Users grip this frame while the metal block inside it runs at up to 100 °C. We need 1,500 a year; a mould may have one slide.

Positions count from the middle (y to the rear), heights from the frame's foot.
- Block: its 109 × 73 mm field rises through the frame. Four lugs with 3.4 mm holes at (±53, ±47.4) carry the frame at height 18.8. A 2 mm sponge ring, 115 × 79 mm outside, lies at that height and must be squeezed to 1.4 mm.
- Memory board: holes at (±24, 47.4), top face at 16.6.
- Deepwell plate: footprint 127.76 × 85.48 mm, foot at 22.45; spills drain to the rear.
- Lever: two 3 mm arms at 12.5 mm centres on an axle at y -39.7, height 13.5. Stop their tops at 22 and, 35° down, their lower edges at 6.7. The paddle outside is 34 mm wide.
- A lid needs locating points.

The frame has to insulate, bear 100 °C and wash clean, so I mould it in PBT-GF30 with 1.8 mm walls. The rim is hollow and open from below, which keeps the walls even and puts air between grip and block.

Four bosses land on the lugs. The ledge's underside lies 1.4 mm above them, so the screws can't crush the sponge further. Two longer bosses carry the board. All six have tapered pilot holes for thread-forming screws.

The ledge leaves 0.2 mm round the block's field. Its top, at 22 mm, is the nest's floor: 128.5 × 86.3 mm, with walls leaning out 1° to guide the plate in. The rear notch is level with that floor and drains it.

In front, a 35 mm recess clears the paddle. The arms pass through 3.5 mm slots whose tops stop them at rest; a bar across each slot stops them at 35°. One slide forms slots and bars. Four nubs on the rim's ends locate the lid.

The model, in CadQuery:

```python
"""Housing."""

from math import radians, tan

import cadquery as cq

SOLE_Z, FLANGE_Z = 12, 18.8  # the metal block's sole, and the gasket's seat on it
NEST_Z = 22
NOTCH_Z = 24
SHOULDER_Z = 27.5
RIM_Z = 34
FIELD_L = 109
FIELD_W = 73
FIELD_R = 1
GASKET_T = 2
GASKET_SQUEEZE = 0.6
WALL, DRAFT, PLAY = 1.8, 1, 0.2
TAPER, THROUGH = 0.12, 30  # draft a side in the pilot holes; length of cuts that run out into the open
SKIRT_L, SKIRT_W, SKIRT_R, SKIRT_LEAN = 147, 114, 11, 5.5
RIM_L, RIM_W, RIM_R, RIM_LEAN = 143, 107, 9, 4  # the rim's faces, carried down to the bench
NEST_L, NEST_W, NEST_R, BRIM_R = 128.4, 86.2, 1.5, 0.5  # SBS nest, for a footprint of 127.76 x 85.48
NOTCH_W, NOTCH_LEAN, NOTCH_R, BLEND_R, EDGE_R = 27, 18, 2, 4, 1.3
RECESS_W, RECESS_Z, RECESS_R = 35, 2.8, 4
REAR_RECESS_Z = 20.5  # the rear notch goes down to the nest's floor, and drains it over this recess and the skirt
SLOT_W, SLOT_Z, ARM_PITCH = 3.5, 3.4, 12.5
STOP_Y, STOP_Z, STOP_H = -52.7, 6.7, 1.5  # the bar across each slot, on which the lever's arm lands
NUB_R, NUB_X, NUB_Y, NUB_Z = 1.2, 69, 24, 31  # nubs for the lid, a separate accessory
SIGN_R, SIGN_X, SIGN_Y, SIGN_DEPTH = 2.8, 25.5, -47.7, 0.2  # moulded warning triangles
BOSS_X, BOSS_Y, BOSS_W, BOSS_L, PILOT_D = 53, 47.4, 5.8, 7, 2.55  # the bosses land on the lugs and set the gasket's squeeze
LEDGE_Z = FLANGE_Z + GASKET_T - GASKET_SQUEEZE
WINDOW = (FIELD_L + 2 * PLAY, FIELD_W + 2 * PLAY, FIELD_R)
AXLE_D = 3
AXLE_Z = SOLE_Z + AXLE_D / 2
PADDLE_UP = 8.5
BOARD_T = 1.6
BOARD_Z = 15
BOARD_SCREW_X = 24


def pair(x, y=0):
    """Two places, mirrored about the middle."""
    return [(-x, y), (x, y)]


BOSSES = pair(BOSS_X, -BOSS_Y) + pair(BOSS_X, BOSS_Y)


def drafted(length, width, radius, z0, z1, lean, inset=0):
    """A rounded box with these sizes at z0, whose sides lean in toward z1."""
    outline = cq.Sketch().rect(length - 2 * inset, width - 2 * inset).vertices().fillet(radius - inset)
    return cq.Workplane("XY", origin=(0, 0, z0)).placeSketch(outline).extrude(z1 - z0, taper=lean)


def trough(width, z, lean, radius, y0, y1, grow=0):
    """A cut from y0 to y1 that is open at the top, with leaning sides and round bottom corners."""
    half, high = width / 2 + grow, RIM_Z + 2 - z
    flare = high * tan(radians(lean))
    return (
        cq.Workplane("XZ", origin=(0, y1, 0))
        .polyline([(-half, z - grow), (half, z - grow), (half + flare, z + high), (-half - flare, z + high)])
        .close()
        .extrude(y1 - y0)
        .edges("|Y")
        .edges("<Z")
        .fillet(radius + grow)
    )


def tier(body, cuts, inset):
    """Skirt or rim with its cuts, through which its rounded top edge flows."""
    step = body
    for tool in cuts:
        step = step.cut(tool)
    top = step.edges("|Y").edges(">Z")
    step = top.filter(lambda e: abs(e.Center().x) < RECESS_W).fillet(BLEND_R - inset)
    if not inset:
        step = step.edges("|Y").edges(">Z").edges("<X").fillet(EDGE_R)
    return step


def housing_form(inset=0):
    """Skirt and rim, less the nest, the notches and the recesses; with an inset, the room inside them."""
    inner = FIELD_W / 2  # the rim's face closes each recess
    recesses = [trough(RECESS_W, RECESS_Z, DRAFT, RECESS_R, -SKIRT_W, -inner, inset),
                trough(RECESS_W, REAR_RECESS_Z, DRAFT, NOTCH_R, inner, SKIRT_W, inset)]
    notches = [trough(NOTCH_W, NOTCH_Z, NOTCH_LEAN, NOTCH_R, -SKIRT_W, -inner, inset),
               trough(NOTCH_W, NEST_Z, NOTCH_LEAN, NOTCH_R, inner, SKIRT_W, inset)]
    skirt = tier(drafted(SKIRT_L, SKIRT_W, SKIRT_R, 0, SHOULDER_Z - inset, SKIRT_LEAN, inset), recesses, inset)
    rim = tier(drafted(RIM_L, RIM_W, RIM_R, 0, RIM_Z - inset, RIM_LEAN, inset), notches, inset)
    nest = drafted(NEST_L, NEST_W, NEST_R, LEDGE_Z, RIM_Z + 1, -DRAFT, -inset)
    return skirt.union(rim).cut(nest)


def ledge_window():
    return drafted(*WINDOW, LEDGE_Z, NEST_Z, 0)


def lever_slots():
    slots = (
        cq.Workplane("XY", origin=(0, -NEST_W / 2 - 2 * WALL - THROUGH, SLOT_Z))
        .pushPoints(pair(ARM_PITCH / 2))
        .box(SLOT_W, THROUGH, AXLE_Z + PADDLE_UP - SLOT_Z, centered=(True, False, False))
    )
    stop = cq.Workplane("XY", origin=(0, STOP_Y, STOP_Z - STOP_H)).box(
        RECESS_W, THROUGH, STOP_H, centered=(True, False, False)
    )
    return slots.cut(stop)


feet = [(BOSSES, FLANGE_Z), (pair(BOARD_SCREW_X, BOSS_Y), BOARD_Z + BOARD_T)]
room = housing_form(WALL)
for places, z in feet:
    foot = drafted(BOSS_W, BOSS_L, 1, z, RIM_Z, -DRAFT / 2)
    for x, y in places:
        room = room.cut(foot.translate((x, y, 0)))

# the long edges at the nest's two ends
brim = cq.selectors.BoxSelector((-NEST_L / 2 - 0.5, -1, RIM_Z - 0.1), (NEST_L / 2 + 0.5, 1, RIM_Z + 0.1))
housing = housing_form().edges(brim).fillet(BRIM_R)
housing = housing.union(  # the nest's floor
    cq.Workplane("XY", origin=(0, 0, LEDGE_Z)).box(
        NEST_L + WALL, NEST_W + WALL, NEST_Z - LEDGE_Z, centered=(True, True, False)
    )
)
nub_h = NUB_Z - SHOULDER_Z + 1
for x, y in pair(NUB_X, -NUB_Y) + pair(NUB_X, NUB_Y):
    housing = housing.union(cq.Solid.makeCone(NUB_R, NUB_R - 0.4, nub_h, cq.Vector(x, y, NUB_Z - nub_h)))
signs = (
    cq.Workplane(cq.Plane(origin=(0, 0, RIM_Z), xDir=(0, 1, 0), normal=(0, 0, 1)))  # x toward the rear
    .pushPoints([(SIGN_Y, -SIGN_X), (SIGN_Y, SIGN_X)])
    .polygon(3, 2 * SIGN_R)
    .extrude(-SIGN_DEPTH)
)
housing = housing.cut(signs).cut(room).cut(ledge_window()).cut(lever_slots())
for places, z in feet:
    for x, y in places:
        housing = housing.cut(
            cq.Solid.makeCone(PILOT_D / 2, PILOT_D / 2 - TAPER, RIM_Z - WALL - z, cq.Vector(x, y, z))
        )

result = housing
```
